- Job: carry cables and hoses across the underside of a laser cutter's bed, from the service side to the tube side.
- Datum: front face and underside of a steel cross beam, 1,840 mm long between the bed's legs, 200 mm high, with 12 mm corner radii. This piece hangs from the beam.
- At the tube side the lines leave through a slot 110 mm wide and 40 mm high. Its centre is 95 mm in front of the beam's face and 65 mm below its underside.
- Three bundles, up to 14, 23 and 30 mm thick, run 63, 95 and 127 mm in front of the face. Each must be tied at least every 600 mm.
- Load: about 5 kg of lines.
- Surroundings: indoors, metal dust, under a closed deck.
- 100 a year.

The lines need a floor, two edges and places for ties, so one folded channel does the whole job. I laser-cut and bend it from 2 mm DC01, which welds well and needs no tool of its own.

The floor's top lies 85 mm below the beam, level with the lower edge of the exit slot, so the bundles run straight out without a step. The rear flange is 127 mm high. It laps 40 mm up the beam's face, past the 12 mm corner radius, and leaves a flat land for the weld. The front lip is 45 mm high, more than the thickest bundle.

The tray is 1,820 mm long, which leaves 10 mm to the legs at each end. Twelve pairs of 4 x 10 mm slots, four for each bundle, are cut with the outline. They lie at most 600 mm apart, and a cable tie passes down one slot and up the other.

The model, in CadQuery:

```python
"""Crossing tray, drawn in its place in the machine.

The beam's front face is at x = 400, its underside at z = 310 and the middle of its length at y = 0.
Front is +x, and the tube side is -y.
"""

import cadquery as cq

SKIN = 2
BED_X0 = 200
BED_X1 = 4700
BED_IN = 920
BED_MID = (BED_X0 + BED_X1) / 2
LEG_PITCH = 1050
LEG_XS = [BED_MID + k * LEG_PITCH for k in range(-2, 3)]
TIE_W = 100
CROSS_Z0 = 310
CROSSING_X, CROSSING_Z, CROSSING_L, CROSSING_H = 495, 245, 110, 40  # where the lines pass to the tube bed
SIDES = (1, -1)  # the front and the rear slot of a pair

CROSSING_FLOOR, CROSSING_TIE_YS = CROSSING_Z - CROSSING_H / 2, (880, 300, -300, -880)
CROSSING_LANES = [CROSSING_X + k * 32 for k in (-1, 0, 1)]  # for cables, for the lines to the tube carriage, and for the cylinders' hoses

x0, x1, floor = LEG_XS[0] + TIE_W / 2, CROSSING_X + CROSSING_L / 2 + 10, CROSSING_FLOOR - SKIN

# A folded sheet
tray = (
    cq.Workplane("XZ")
    .polyline([
        (x0, CROSS_Z0 + 40),
        (x0, floor),
        (x1, floor),
        (x1, floor + 45),
        (x1 - SKIN, floor + 45),
        (x1 - SKIN, CROSSING_FLOOR),
        (x0 + SKIN, CROSSING_FLOOR),
        (x0 + SKIN, CROSS_Z0 + 40),
    ])
    .close()
    .extrude(BED_IN - 10, both=True)
    .edges("|Y").edges(">>Z[1]").fillet(SKIN)  # inside of the bends
    .faces("<Z").edges("|Y").fillet(2 * SKIN)  # outside of the bends
)

# Pairs of slots that take a cable tie round a bundle
tie_slots = (
    cq.Workplane("XY", origin=(0, 0, floor))
    .pushPoints([(x + 7 * s, y) for x in CROSSING_LANES for y in CROSSING_TIE_YS for s in SIDES])
    .rect(4, 10)
    .extrude(SKIN)
)

result = tray.cut(tie_slots)
```
